Behind the spit of a doner grill, fat drips from the burner and the meat. This part catches it and leads it forward onto a steel deck, from where it runs into a tray. It stays in the machine and is wiped every night.

Datum: the deck's upper face at its rear edge, y to the rear. The deck is 504.8 mm wide between its side walls, which are 21 mm high. A crossbar supports your part at the back: its front edge is at y = 412 mm, its top 14.7 mm above the deck. The posts beside it are 507.8 mm apart. Fat falls as far back as y = 395; the frame ends at y = 450. Burner slides pass overhead, 55 mm above the deck.

Two hundred a year; hot fat, detergent, no load but a hand with a cloth.

Fat must run forward by itself and find no seam to hide in. Deck and crossbar set a fall of 2 degrees, about 16 mm over the pan's 451 mm length. The front edge is left open and laps 10 mm onto the deck, so fat leaves over a downward step.

I make it from one blank of 1.5 mm 304, laser cut and folded. It is 504 mm wide, 0.4 mm clear of each deck wall, which is close enough for a seal weld. The side walls are 25 mm high and the rear one 36 mm. At the raised rear end that comes to about 52 mm above the deck, still under the slides.

The two rear corners are closed in the blank down to the bends: each flange ends 0.15 mm short of its neighbour, and the seam is welded with filler. At the foot of each corner the bends leave a relief 3 mm square, which the filler must close too: left open, it would leak onto the counter.

CAD program (build123d, mm):

```python
"""Drip pan, drawn level.

The origin is the middle of its front edge, on the underside: 10 mm in front of the deck's rear edge, which is the brief's datum.
In the machine the pan rises 2 degrees to the rear.
"""

from build123d import *

X, Y, Z = Vector(1, 0, 0), Vector(0, 1, 0), Vector(0, 0, 1)
WELD_GAP = 0.15  # each flange of a closed corner ends this far short of its neighbour's inner face
SHEET = 1.52
COVER_REAR = 94
PAN_X = 252
PAN_REAR = 545
PAN_WALLS = (25, 36)


def across(axis, at):
    """The sketch plane square to an axis: its two coordinates are the other two, in order."""
    return {"x": Plane((at, 0, 0), Y, X), "y": Plane((0, at, 0), X, -Y), "z": Plane((0, 0, at), X, Z)}[axis]


def rect(u, v, r=0):
    return [(u[0], v[0], r), (u[1], v[0], r), (u[1], v[1], r), (u[0], v[1], r)]


def outline(plane, corners):
    """A sketch through corners (u, v) or (u, v, radius)."""
    with BuildSketch(plane) as sketch:
        Polygon(*[c[:2] for c in corners], align=None)
        for u, v, r in (c for c in corners if len(c) == 3 and c[2]):
            fillet(sketch.vertices().sort_by_distance((u, v, 0))[0], r)
    return sketch.sketch


def sheet_section(line, t):
    """Corners of a sheet that lies left of the line; inside radius t, or a corner's third number."""
    points = [Vector(*p[:2]) for p in line]
    ways = [(b - a).normalized() for a, b in zip(points, points[1:])]
    near, far = [], []
    for k, point in enumerate(points):
        before, after = ways[max(k - 1, 0)], ways[min(k, len(ways) - 1)]
        other = point + Z.cross(before + after) * (t / (1 + before.dot(after)))
        r, turn = line[k][2] if len(line[k]) == 3 else t, before.cross(after).Z
        radii = (0, 0) if abs(turn) < 1e-9 else (r + t, r) if turn > 0 else (r, r + t)
        near.append((point.X, point.Y, radii[0]))
        far.append((other.X, other.Y, radii[1]))
    return near + far[::-1]


def flange(a, b, inward, toward, depth, t):
    """A square flange on the edge a to b of a sheet's outer face; inward points into that face."""
    a, b = Vector(a), Vector(b)
    section = outline(Plane(a, inward, inward.cross(toward)), sheet_section([(0, depth), (0, 0), (2 * t + 0.5, 0)], t))
    extrude(section, (b - a).length, dir=(b - a).normalized())


def panel(axis, at, toward, corners, t, flanges, relief=0, closed=False):
    """A flat with its outer face at `at` and square flanges {edge number: depth}; corners run anticlockwise. Closed: neighbouring flanges meet, to be welded."""
    plane, count = across(axis, at), len(corners)
    points = [Vector(*c[:2]) for c in corners]
    inward = [Z.cross((points[(k + 1) % count] - p).normalized()) for k, p in enumerate(points)]
    setback = [2 * t * (k in flanges) for k in range(count)]
    flat = []
    for k, point in enumerate(points):
        (m, n), (e, f) = (inward[k - 1], inward[k]), (setback[k - 1], setback[k])
        flat.append(point + Vector(e * n.Y - f * m.Y, f * m.X - e * n.X) / m.cross(n).Z)
    extrude(outline(plane, [(p.X, p.Y, *c[2:]) for p, c in zip(flat, corners)]), t, dir=toward)
    for k, depth in flanges.items():
        a, b = (plane.from_local_coords(flat[j] - inward[k] * 2 * t) for j in (k, (k + 1) % count))
        along, into = (b - a).normalized(), plane.x_dir * inward[k].X + plane.y_dir * inward[k].Y
        flange(a + along * relief, b - along * relief, into, toward, depth, t)
        for end, way, neighbour in ((a, -along, (k - 1) % count), (b, along, (k + 1) % count)):
            if closed and neighbour in flanges:
                extrude(outline(Plane(end, into, into.cross(toward)), rect((0, t), (2 * t, depth))), t - WELD_GAP, dir=way)


side, rear = PAN_WALLS
with BuildPart() as part:
    panel("z", 0, Z, rect((-PAN_X, PAN_X), (0, PAN_REAR - COVER_REAR)), SHEET, {1: side, 2: rear, 3: side}, closed=True)

result = part.part
```
